A quadcopter's propeller is held by a screw that buyers shouldn't see but must be able to reach. Heights are from the propeller's shoulder, in mm.

- It covers a round spigot, 6.8 across and 1.5 high, with the screw head sunk inside.
- The spigot carries a ring 0.03 proud, which starts at height 0.9 and is widest at 1.1.
- The shoulder round it is 9.3 across. Two notches in it, 2.6 wide and 0.7 deep, let a fingernail in.
- It stays on at 7,000 rpm and in a crash, yet comes off by nail: 10 to 30 N.
- It can be refitted many times, in any position.
- It is the rotor's one piece of trim and should look like polished metal.
- 400,000 a year.

A full ring that snaps over another full ring has to stretch all round, and its grip would swing widely with a few hundredths of shrinkage. I use three ribs, each 1.2 mm wide, on the inside of the skirt. Their crests reach in to a 6.71 mm circle, so they press lightly on the 6.8 mm spigot and sit just below its ring. The rest of the bore is 7.14 mm and touches nothing. I expect about 20 N to pull it off, to be tested.

The outside is a dome of 4.6 mm radius on a short skirt, just inside the shoulder's edge, so the notches reach under the rim. Being round, it fits in any position and adds no imbalance. The wall is about 1.1 mm at the crown.

ABS is the plastic that takes bright plating well, so it is moulded in that and plated outside. The tool parts at the rim, where a line won't show.

The cap also has to come off its core cleanly. If the ribs ended at their crests, the core would be 7.14 mm wide above them and have to pass their 6.71 mm circle: 0.21 mm a side, or 6%, which is too much for stiff ABS and would crush the crests that set the grip. So each rib runs on up into the dome at a 6.9 mm circle. That still clears the spigot's 6.86 mm ring and leaves about 0.1 mm a side to strip, little more than the ribs give each time the cap is pulled off. The cavity opens first, so the skirt is free to spread when a stripper sleeve pushes the cap off by its rim.

CAD program (FreeCAD, mm):

```python
"""Rotor cap."""

import math
import FreeCAD as App
import Part
from FreeCAD import Vector

GAP, CRUSH = 0.1, 0.09  # between mouldings
PROP_TOP = 46.3
SPIGOT = 6.8
SPIGOT_TOP = 47.8
BEAD_Z = 47.2
DOME_R, DOME_Z = 4.6, 46.7

ORIGIN, AXIS = Vector(0, 0, 0), Vector(0, 0, 1)


def outline(points):
    """Points in the XZ plane from (radius, z) pairs."""
    return [Vector(r, 0, z) for r, z in points]


def arc_middle(start, end, radius):
    """The middle of the short arc that bulges up and outwards from the axis."""
    chord = end - start
    sagitta = radius - math.sqrt(radius**2 - (chord.Length / 2) ** 2)
    outward = Vector(abs(chord.z), 0, abs(chord.x)).normalize()
    return (start + end) * 0.5 + outward * sagitta


def make_rotor_cap():
    skirt, bore, socket = DOME_Z - PROP_TOP, SPIGOT / 2 + 0.17, SPIGOT_TOP - PROP_TOP + GAP
    crown, roof = outline([(0, skirt + DOME_R), (0, skirt + DOME_R - 1.1)])
    wall = outline([(bore, socket), (bore, 0.25), (bore + 0.25, 0), (DOME_R + 0.02, 0), (DOME_R, skirt)])
    edges = [
        Part.makeLine(crown, roof),
        Part.Arc(roof, arc_middle(roof, wall[0], DOME_R - 1.05), wall[0]).toShape(),
        *[Part.makeLine(a, b) for a, b in zip(wall, wall[1:])],
        Part.Arc(wall[-1], arc_middle(wall[-1], crown, DOME_R), crown).toShape(),
    ]
    cap = Part.Face(Part.Wire(edges)).revolve(ORIGIN, AXIS, 360)

    # Three ribs pass the low ring on the propeller's spigot and grip behind it; about 20 N pulls the cap off
    # Above their crests they run on into the dome, just clear of the ring, so that the core strips without crushing them
    grip, clear, top = (SPIGOT - CRUSH) / 2, SPIGOT / 2 + 0.05, BEAD_Z - PROP_TOP - 0.05
    points = outline([(bore + 0.1, 0.15), (bore + 0.1, socket + 0.5), (clear, socket + 0.5), (clear, top + clear - grip), (grip, top), (grip, 0.5)])
    profile = Part.Face(Part.makePolygon(points + points[:1]))
    profile.rotate(ORIGIN, AXIS, -20)
    barb = profile.revolve(ORIGIN, AXIS, 40).common(Part.makeBox(DOME_R, 1.2, DOME_R, Vector(0, -0.6, 0)))
    return cap.multiFuse([barb.rotated(ORIGIN, AXIS, angle) for angle in (0, 120, 240)])


result = make_rotor_cap()
Part.show(result)
```
